Half of the base of a wheeled fume extractor; two identical halves meet at the machine's centre. Datum: machine centre, underside of the floor.
- End panel's inner face at x 471.3; side panels' inner faces at y ±368.8.
- M5 screws, 16 up: through the sides at x 38, 228.5 and 419; through the end at y ±90 and ±270. The other half joins at the same y and height, with 4 mm blind rivets.
- Castors at x 429, y ±319, each with four M8 bolts at 44.5 × 73. Worst load is about 900 N on one castor.
- Bearer on top, across both castors at x 429: a 1.9 mm S355 channel, 70 wide, 20 high and 726 long, legs up. It is spot welded to the floor, and the castor bolts pass through both.
- Cross wall on top: M5 screws at x 309, y ±90 and ±270.
- Exhaust pan below: M5 screws at x 80 and 240, y ±352.
- Three blowers reach down past it at x 164, y 0 and ±200, each 128 mm across there, and blow downward.
- Dusty workshop; 600 a year.

The floor has to take castor loads and give every wall something to screw to, so I make it a shallow tray in 1.9 mm S355, laser cut and bent. Rims 28 mm high on all four sides stiffen the sheet and put metal behind the screws 16 mm up. The inside bend radius is 3 mm, which suits S355.

The sheet alone has too little in hand under a castor. As a strip 150 mm wide between the end and the cross wall, it would take 28 N·m from 900 N, or about 310 MPa of its 355, before the swivelling wheel's offset is added. The bearer carries the load out to the sides instead: 900 N at 50 mm is 45 N·m, about 110 MPa in the channel. With the wheel swivelled inward, its offset of 43 mm makes that 93 mm and 84 N·m, about 200 MPa of the same 355.

A 260 × 650 mm opening, centred at x 150, clears the three blowers and their air, and leaves 44 mm of floor along each side for the pan's screws. Its corners have 8 mm radii.

M5 threads cut in 1.9 mm sheet would have little more than two turns. The side, end and pan positions are therefore 6.4 mm holes for pressed-in nuts. The cross wall's screws and the castor bolts pass through clear holes of 5.5 and 9 mm. The rims stop short of each other at the corners, so the tray needs no corner welding. Powder coat follows any spot welding.

The model, in CadQuery:

```python
"""Floor."""

import cadquery as cq

INCH = 25.4
SHEET = 1.21  # 18 gauge
HEAVY = 1.9  # 14 gauge
FLOOR_R = 3  # floors and bearers are of S355, which wants a wider bend
CUT_R = 8  # the corners of the hatch
SEAM = 0.25  # gap at folded corners
FLANGE = 24
NARROW = 16  # twice the depth of the tools that drill the end rims
RIVET_HOLE = 4.1
CLEAR = {3: 3.4, 4: 4.5, 5: 5.5, 6: 6.6, 8: 9}
CLINCH_HOLE = {3: 4.2, 4: 5.4, 5: 6.4}
BOLT_D = 8
BASE_L = 945
BASE_W = 740
BASE_Z = 128
END_X, SIDE_Y = BASE_L / 2, BASE_W / 2
IN_X, IN_Y = END_X - SHEET, SIDE_Y - SHEET
FLOOR_RIM = 28
FLOOR_SCREW_X, FLOOR_SCREW_PITCH, FLOOR_SCREW_Z = 38, 7.5 * INCH, 144
CROSS_RIVET_Y = (-270, -90, 90, 270)
BAY_X = 297  # walls between the air chambers and the end bays
HATCH, HATCH_X = (260, 650), 150  # in each floor, open to the pan
PAN_SCREW_X, PAN_SCREW_Y = (80, 240), 352
CASTOR_X = 429
CASTOR_Y = 319
CASTOR_HOLES = (44.5, 73)
SIGNS = (-1, 1)

BASE_CENTRE = (-IN_X / 2, 0, 0)  # the middle of the base, on the underside of this floor


def channel(length, width, height, t, radius):
    """A sheet along x with two flanges toward +z, by its outside sizes."""
    centered = (True, True, False)
    outside = cq.Workplane("XY").box(length, width, height, centered=centered).edges("|X and <Z").fillet(radius + t)
    inside = (
        cq.Workplane("XY", origin=(0, 0, t))
        .box(length, width - 2 * t, height, centered=centered)
        .edges("|X and <Z")
        .fillet(radius)
    )
    return outside.cut(inside)


def tray(length, width, height, t, radius):
    """A sheet with four flanges toward +z, by its outside sizes."""
    outer = radius + t
    flat_l, flat_w = length - 2 * outer, width - 2 * outer
    sides = channel(flat_l - 2 * SEAM, width, height, t, radius)
    ends = channel(flat_w - 2 * SEAM, length, height, t, radius).rotate((0, 0, 0), (0, 0, 1), 90)
    return cq.Workplane("XY").rect(flat_l, flat_w).extrude(t).union(sides).union(ends)


def drill(points, d):
    """Tools for holes through the flat of the floor, at points of the base."""
    return cq.Workplane("XY", origin=BASE_CENTRE).pushPoints(points).circle(d / 2).extrude(HEAVY)


hatch = (
    cq.Workplane("XY", origin=BASE_CENTRE)
    .center(HATCH_X, 0)
    .rect(*HATCH)
    .extrude(HEAVY)
    .edges("|Z")
    .fillet(CUT_R)
)

rim_z = FLOOR_SCREW_Z - BASE_Z
cross_points = [(y, rim_z) for y in CROSS_RIVET_Y]
seam_rivets = (
    cq.Workplane("YZ", origin=BASE_CENTRE)
    .pushPoints(cross_points)
    .circle(RIVET_HOLE / 2)
    .extrude(NARROW / 2)
)
end_screws = (
    cq.Workplane("YZ", origin=(IN_X / 2, 0, 0))
    .pushPoints(cross_points)
    .circle(CLINCH_HOLE[5] / 2)
    .extrude(-NARROW / 2)
)
side_screws = (
    cq.Workplane("XZ", origin=BASE_CENTRE)
    .pushPoints([(FLOOR_SCREW_X + k * FLOOR_SCREW_PITCH, rim_z) for k in range(3)])
    .circle(CLINCH_HOLE[5] / 2)
    .extrude(SIDE_Y, both=True)
)

pan_screws = [(x, s * PAN_SCREW_Y) for s in SIGNS for x in PAN_SCREW_X]
wall_screws = [(BAY_X + FLANGE / 2, y) for y in CROSS_RIVET_Y]
castor_bolts = [
    (CASTOR_X + i * CASTOR_HOLES[0] / 2, s * CASTOR_Y + k * CASTOR_HOLES[1] / 2)
    for s in SIGNS
    for i in SIGNS
    for k in SIGNS
]

result = (
    tray(IN_X, 2 * IN_Y, FLOOR_RIM, HEAVY, FLOOR_R)
    .cut(hatch)
    .cut(seam_rivets)
    .cut(side_screws)
    .cut(end_screws)
    .cut(drill(pan_screws, CLINCH_HOLE[5]))
    .cut(drill(wall_screws, CLEAR[5]))
    .cut(drill(castor_bolts, CLEAR[BOLT_D]))
)
```
